- Central plate of a 1.5 kg caged quadcopter; everything is fixed to it. 150 a year.
- Datum: plate centre, x forward, y left, mm.
- Motors below at (±83.5, ±83.5): four M3 on a 16 circle, 7 N thrust each. Their leads rise through the plate.
- Ten removable 2 mm hoops cross the edge at 19, 45, 90, 135 and 157.5° each side of the nose, seated at radius 186.
- M3: 30.5 square at x −62.
- M2.5, boards: 29 × 24 at x −105.5; 48 × 33 at x 4.
- M2.5, covers: (−129.3, ±19.8), (−53, ±22.6), (12, ±29.3), (−128.7, ±9).
- M2.5, nose: sensor bar, 107 wide, back at x 147 (133.5/142, ±49); camera posts (136.5/151.5, ±58.3), 2.8 pegs (131.5/156.5, ±58.3); lamps (146.3, ±85.7), (153.9, ±73.9).
- Four lamps, one above and one below the plate on each side, shed 8 W each into it.
- Cooling air passes down between x −98 and −57.
- Cables: the camera's loop is tied down at (47.5, ±14.5); the sensor bar's stereo cable passes through on the centre line between x 84 and 110.
- Wall hits, and level landings on the hoops, at 1.5 m/s.

Stiffness, heat and many hole patterns in one plane call for a single metal plate. I take 3 mm 7075-T6, routed: holes and outline from above, then turned over to break the lower edges, and anodised.

Under the electronics the plate is a floor with windows; outside it only strips remain. A 6 mm rim, 380 mm across, is tied in by spokes. Motor arms are 19 mm wide with an 8 mm slit for the leads. At the slit's inner end 7 N × 57 mm acts on two strips of 5.5 × 3 mm (16.5 mm³): 24 MPa, against a yield of about 500. Thrust is the mildest load, though. A level landing at 1.5 m/s puts about 290 MPa into a spoke, which holds. A square wall hit brings 1.7 J, and midway between two spokes 147 mm of 6 × 3 mm rim springs back from only 0.5 J: expect it to stay bent there by 1 to 2 mm. The blades turn below the plate and stay clear, but look the rim over after a hard hit. The brief asks for hits at this speed, so the rim as drawn misses that need. It yields at about 490 N (8 × 500 MPa × 18 mm³ / 147 mm). The plate's edge must get a soft buffer, standing out beyond the hoops, that gives at least 5 mm before it passes that force: ½ × 490 N × 5 mm takes the other 1.2 J. The craft grows wider by the buffer.

At each hoop the rim widens to a 9 mm pad reaching radius 194.8. A 2.1 mm slot runs in to 186, its mouth widened so that a hoop finds its way in. The rim is open for 108 mm at the nose, where the sensor bar sits.

M2.5 holes are 2.9 mm, which also fits the 2.8 mm pegs. Four slots let the air out.

The part in CadQuery (millimetres):

```python
"""Deck."""

import math
import cadquery as cq

HOOP_T = 2
HOOP_ANGLES = [side * a for side in (-1, 1) for a in (19, 45, 90, 135, 157.5)]
LAP_R, LAP_PLAY, RELIEF = 186, 0.1, 1.7  # hoop and rim halve into each other at LAP_R, the notches set to the measured plate
LAP_LEAD = 0.6  # lead-in at the mouths of both notches
DECK_T = 3
TOP, UNDER = DECK_T / 2, -DECK_T / 2
RIM_OUT, RIM_IN, RIM_GAP = 190, 184, 54
PAD_IN, PAD_OUT, PAD_W = 175, 194.8, 9
SPOKE_W, ARM_W, ARM_SLIT, SLIT_FROM, SLIT_TO = 6, 19, 8, 57, 101
NOSE_W, BEAM_X, BEAM_W, CHEEK_IN, CHEEK_OUT = 24, 112, 16, 44, 64
DECK_FILLET = 3
M25_CLEAR = 2.9
M3_CLEAR = 3.4
MOTOR_XY = 83.5
MOTOR_PCD = 16
MOTOR_PAD = 27
ROTORS = {"front left": (1, 1), "rear left": (-1, 1), "rear right": (-1, -1), "front right": (1, -1)}
TAIL, FRONT, STEP_FRONT = -134, 50, 66
TAIL_HALF, WAIST_HALF, WIDE_HALF, STEP_HALF = 24.5, 27, 34, 20
HOUSING_PLAN = [(TAIL, TAIL_HALF), (-80, TAIL_HALF), (-75, WAIST_HALF), (-48, WAIST_HALF), (-35, WIDE_HALF), (36, WIDE_HALF), (FRONT, 22)]
PLAN_CORNER = 6
BOSSES = [(x, side * y) for x, y in ((-129.3, 19.8), (-53, 22.6), (12, 29.3)) for side in (1, -1)]
PANEL_SCREWS = [(TAIL + 5.3, side * 9) for side in (1, -1)]
STACK_X = -62
STACK_SQUARE = 30.5
POWER_X = -105.5
POWER_HOLES = (29, 24)
CARRIER_X = 4
MODULE_HOLES = (48, 33)
SADDLE_X = 47.5
SADDLE_W = 24
BAR_BACK = 147
BAR_SCREWS = [(x, side * 49) for x in (133.5, 142) for side in (1, -1)]
TILT_X = 144
POST_IN = 54.3
POST_OUT = 62.3
FOOT_SCREWS = [(TILT_X + dx, side * (POST_IN + POST_OUT) / 2) for side in (1, -1) for dx in (-7.5, 7.5)]
FOOT_PEGS = [(TILT_X + dx, side * (POST_IN + POST_OUT) / 2) for side in (1, -1) for dx in (-12.5, 12.5)]  # they set both ends of the tilt axis in line
LAMP_X = 163.5
LAMP_Y = 88.5
LAMP_FACING = 33
BRACKET_FOOT = 20
BRACKET_HEEL = 22
BRACKET_HOLES = [(-16, side * 7) for side in (1, -1)]


def grid(dx, dy, x=0, y=0):
    """The four corners of a hole pattern."""
    return [(x + i * dx / 2, y + k * dy / 2) for i in (1, -1) for k in (1, -1)]


def polar(r, angle):
    return r * math.cos(math.radians(angle)), r * math.sin(math.radians(angle))


def motor_place(name):
    """A motor's place in plan; its x points to the middle of the craft."""
    i, k = ROTORS[name]
    return cq.Location((i * MOTOR_XY, k * MOTOR_XY, 0), (0, 0, 1), math.degrees(math.atan2(-k, -i)))


def lamp_place(side):
    """A lamp bracket's place in plan; its x points outward."""
    return cq.Location((LAMP_X, side * LAMP_Y, 0), (0, 0, 1), side * LAMP_FACING)


def spot(place, hole):
    """A hole of a placed part, in the deck's plan."""
    return (place * cq.Location((hole[0], hole[1], 0))).toTuple()[0][:2]


MOTOR_HOLES = [polar(MOTOR_PCD / 2, a) for a in (45, 135, 225, 315)]
STACK_HOLES = grid(STACK_SQUARE, STACK_SQUARE, STACK_X)
POWER_POSTS = grid(*POWER_HOLES, POWER_X)
CARRIER_POSTS = grid(*MODULE_HOLES, CARRIER_X)
LAMP_SCREWS = [spot(lamp_place(side), hole) for side in (1, -1) for hole in BRACKET_HOLES]
DECK_M3 = STACK_HOLES + [spot(motor_place(n), hole) for n in ROTORS for hole in MOTOR_HOLES]
DECK_M25 = BOSSES + PANEL_SCREWS + POWER_POSTS + CARRIER_POSTS + BAR_SCREWS + FOOT_SCREWS + FOOT_PEGS + LAMP_SCREWS
AIR_OUTLETS = [(x, side * y, length, width) for x, y, length, width in ((-89, 20.6, 18, 4.6), (-66, 21.7, 17, 6.8)) for side in (1, -1)]
DECK_WINDOWS = [(STACK_X, 0, 24, 22), (-33, 0, 16, 32), (CARRIER_X, 0, 38, 40), (40, 0, 20, 13)]  # under the boards


def under():
    """A new workplane on the underside of the deck."""
    return cq.Workplane("XY", origin=(0, 0, UNDER))


def block(length, width, corner=0):
    """A piece of deck plate about the origin, with rounded corners if wanted."""
    body = cq.Workplane("XY").box(length, width, DECK_T)
    return body.edges("|Z").fillet(corner) if corner else body


def turned(body, angle):
    return body.rotate((0, 0, 0), (0, 0, 1), angle)


def from_top(wire):
    """Deck plate within an outline that lies on the top side."""
    return cq.Workplane(obj=cq.Solid.extrudeLinear(wire, [], cq.Vector(0, 0, -DECK_T)))


def housing_plan(grow):
    points = HOUSING_PLAN[::-1] + [(x, -y) for x, y in HOUSING_PLAN]
    face = cq.Face.makeFromWires(cq.Wire.makePolygon([cq.Vector(x, y, TOP) for x, y in points], close=True))
    return face.fillet2D(PLAN_CORNER, face.Vertices()).outerWire().offset2D(grow)[0]


def deck_plate():
    """Rim, spokes, arms, floor and nose as one plate, without its screw holes and hoop notches."""
    motor_r = math.hypot(MOTOR_XY, MOTOR_XY)
    web = under().circle(RIM_OUT).circle(RIM_IN).extrude(DECK_T)
    for a in HOOP_ANGLES:
        pad = block(PAD_OUT - PAD_IN, PAD_W, 2).translate(((PAD_IN + PAD_OUT) / 2, 0, 0))
        web = web.union(turned(pad, a))
    for a in (45, 90, 135, 180, 225, 270, 315):
        web = web.union(turned(block(LAP_R, SPOKE_W).translate((LAP_R / 2, 0, 0)), a))
    for a in (45, 135, 225, 315):
        web = web.union(turned(block(motor_r, ARM_W).translate((motor_r / 2, 0, 0)), a))
    web = web.union(under().pushPoints([polar(motor_r, a) for a in (45, 135, 225, 315)]).circle(MOTOR_PAD / 2).extrude(DECK_T))
    web = web.union(from_top(housing_plan(1)))
    web = web.union(block(2 * (STEP_FRONT - FRONT + 1), 2 * STEP_HALF + 2, 4).translate((FRONT, 0, 0)))
    web = web.union(block(BEAM_X - STEP_FRONT, NOSE_W).translate(((STEP_FRONT + BEAM_X) / 2, 0, 0)))
    web = web.union(block(BEAM_W, 2 * CHEEK_OUT, 4).translate((BEAM_X, 0, 0)))
    for side in (1, -1):
        cheek = block(PAD_IN - BEAM_X, CHEEK_OUT - CHEEK_IN)
        web = web.union(cheek.translate(((BEAM_X + PAD_IN) / 2, side * (CHEEK_IN + CHEEK_OUT) / 2, 0)))
        seat = block(BRACKET_FOOT + 1, BRACKET_HEEL + 4, 2).translate((-BRACKET_FOOT / 2, 0, 0))
        web = web.union(turned(seat, side * LAMP_FACING).translate((LAMP_X, side * LAMP_Y, 0)))
        web = web.union(turned(block(34, 4), side * 35).translate((TAIL - 10, side * 10, 0)))  # braces of the tail spoke
    web = web.cut(block(60, 2 * RIM_GAP).translate((BAR_BACK - 0.3 + 30, 0, 0)))

    face = web.faces(">Z").val()
    plate = from_top(face.outerWire().offset2D(DECK_FILLET)[0].offset2D(-DECK_FILLET)[0])
    plate = plate.cut(block(10, 2 * RIM_GAP).translate((BAR_BACK - 0.3 + 5, 0, 0)))
    # reliefs for the corners of the stereo bar
    plate = plate.cut(under().pushPoints([(BAR_BACK + 0.4, side * (RIM_GAP - 0.7)) for side in (1, -1)]).circle(2).extrude(DECK_T))
    for window in face.innerWires():
        r = 2 * DECK_FILLET if cq.Face.makeFromWires(window).Area() > 2500 else DECK_FILLET * 0.6
        plate = plate.cut(from_top(window.offset2D(-r)[0].offset2D(r)[0]))
    plate = plate.cut(under().polarArray((SLIT_FROM + SLIT_TO) / 2, 45, 360, 4).slot2D(SLIT_TO - SLIT_FROM, ARM_SLIT).extrude(DECK_T))
    plate = plate.cut(under().polarArray(motor_r, 45, 360, 4).circle(4).extrude(DECK_T))
    for x, y, length, width in DECK_WINDOWS:
        plate = plate.cut(block(length, width, 5).translate((x, y, 0)))
    for x, y, length, width in AIR_OUTLETS:
        plate = plate.cut(block(length, width, 2).translate((x, y, 0)))
    # for the tie of the camera loop
    plate = plate.cut(under().pushPoints([(SADDLE_X, side * (SADDLE_W / 2 + 2.5)) for side in (1, -1)]).slot2D(7, 5).extrude(DECK_T))
    # way of the stereo cable
    return plate.cut(under().pushPoints([(97, 0)]).slot2D(26, 6).extrude(DECK_T))


notch = (
    block(12, HOOP_T + LAP_PLAY)
    .translate((LAP_R + 6, 0, 0))
    .union(under().pushPoints([(LAP_R + RELIEF / 2, 0)]).slot2D(HOOP_T + LAP_PLAY + RELIEF, RELIEF, 90).extrude(DECK_T))
    .union(under().pushPoints([(PAD_OUT, 0)]).polygon(4, HOOP_T + LAP_PLAY + 2 * LAP_LEAD).extrude(DECK_T))
)

deck = deck_plate()
for a in HOOP_ANGLES:
    deck = deck.cut(turned(notch, a))
deck = deck.cut(under().pushPoints(DECK_M3).circle(M3_CLEAR / 2).extrude(DECK_T))
deck = deck.cut(under().pushPoints(DECK_M25).circle(M25_CLEAR / 2).extrude(DECK_T))

result = deck
```
